Design the insulating housing of a 100 A fuse link. It holds quartz sand around a melting strip, and an arc inside may raise 4 MPa. Datum: the housing's centre, X lengthwise, Z up.

A finished insert goes in from one end: a strip with a copper flange 2 mm thick at each end. Each flange is a 20 mm disc trimmed to 14 mm wide, with its lower half tapering to 3 mm at the bottom. In place, the flanges are centred at Z -6, flush with your ends, and need backing from inside. The strip spans Z -9 to +3; its welded tabs reach 4.1 mm to one side.

End plates follow your outline, over 1 mm gaskets, with their inner faces 45 mm apart. Each takes two 2.9 x 13 mm coarse screws through 2.9 mm of plate and gasket, at Y 6.5, Z 13.5 and Y -6.5, Z -13.5 on the +X end, and with Y reversed on the other. Sand enters at Z +7. Keep within 24 x 40 mm. 100,000 a year.

An arc in sand would char a plastic wall, so I use steatite. Extrusion gives one section along the whole 43 mm, which means that the chamber itself must let the insert through.

The chamber is 15 mm wide in its upper part, and the 14 mm flanges pass there when the insert is held 6 mm high. Below, it narrows to a 9 mm trough. Once the insert drops, the trough's walls back the flanges in recesses 2 mm deep, with 0.25 mm of play.

Outside, the body is 21 x 36 mm. The side walls are 3 mm, the floor 6 mm and the roof 7.5 mm, with 3 mm radii inside because ceramic cracks from sharp corners. I estimate 80 MPa at 4 MPa inside, to be tested.

One screw at each end runs in the roof, the other in a corner of the floor. Recesses and 13 mm deep screw holes are cut before firing, and the ends are ground after it.

The part in CadQuery (millimetres):

```python
"""Body. Origin: its middle. BODY_Z, ROOF_Z, TROUGH_Z and FLANGE_Z are heights above the panel that carries the fuse."""

import math

import cadquery as cq

LUG_GAP = 45
BODY_W, BODY_H, BODY_R, BODY_Z = 21, 36, 1.5, 49.5
CORNER_Y, CORNER_Z = 6.5, 13.5  # screw holes, from the body's axis
GASKET_T = 1  # the plate screws squeeze it by about a tenth, which is not drawn
WALL, ROOM_R, ROOF_Z, TROUGH_W, TROUGH_Z = 3, 3, 60, 9, 37.5  # the room for the sand, whose thick floor and roof hold the arc's pressure
THREAD_CORE = 2.3
THREAD_L = 13
FLANGE_D, FLANGE_W, FLANGE_T, FLANGE_Z, TOE_W = 20, 14, 2, 43.5, 3  # the insert's flanges
RECESS_PLAY, FLANGE_DROP = 0.25, 6  # the flanges pass through the body so much higher, and drop into recesses in its ends
BODY_L = LUG_GAP - 2 * GASKET_T
PLATE_SCREWS = [(CORNER_Y, CORNER_Z), (-CORNER_Y, -CORNER_Z)]  # on a diagonal
BODY_ENDS = [cq.Plane((side * BODY_L / 2, 0, 0), (0, side, 0), (side, 0, 0)) for side in (-1, 1)]


def symmetric(*half):
    return [*half, *[(-x, y) for x, y in reversed(half)]]


length = BODY_L

rise = FLANGE_D / (FLANGE_W - TOE_W)  # of the flange's lower edges
ledge_z, wall_y = FLANGE_Z + FLANGE_DROP, BODY_W / 2 - WALL
room_corners = symmetric((TROUGH_W / 2, TROUGH_Z), (TROUGH_W / 2, ledge_z - rise * (wall_y - TROUGH_W / 2)),
                         (wall_y, ledge_z), (wall_y, ROOF_Z))
# it narrows to a trough for the element, whose walls back the flanges
room = cq.Sketch().polygon([*room_corners, room_corners[0]]).vertices().fillet(ROOM_R)

# the flange is a trimmed disc: where its sides and its lower edges meet the circle
flange_r, side_x = FLANGE_D / 2, FLANGE_W / 2
side_y = math.sqrt(flange_r**2 - side_x**2)
slope = math.atan(rise)
toe_angle = slope - math.pi / 2 - math.acos(side_x * math.sin(slope) / flange_r)
toe_x, toe_y = flange_r * math.cos(toe_angle), flange_r * math.sin(toe_angle)

body = (
    cq.Workplane("XY")
    .box(length, BODY_W, BODY_H)
    .edges("|X")
    .fillet(BODY_R)
    .cut(cq.Workplane("YZ", origin=(0, 0, -BODY_Z)).placeSketch(room).extrude(length, both=True))
)
for end in BODY_ENDS:
    body = (
        body.copyWorkplane(cq.Workplane(end))
        .center(0, FLANGE_Z - BODY_Z)
        .moveTo(side_x, 0)
        .lineTo(side_x, side_y)
        .threePointArc((0, flange_r), (-side_x, side_y))
        .lineTo(-side_x, 0)
        .lineTo(-toe_x, toe_y)
        .threePointArc((0, -flange_r), (toe_x, toe_y))
        .close()
        .offset2D(RECESS_PLAY)
        .cutBlind(-FLANGE_T)
    )
    body = (
        body.copyWorkplane(cq.Workplane(end))
        .pushPoints(PLATE_SCREWS)
        .hole(THREAD_CORE, THREAD_L)  # the threads are drawn at their core
    )

result = body
```
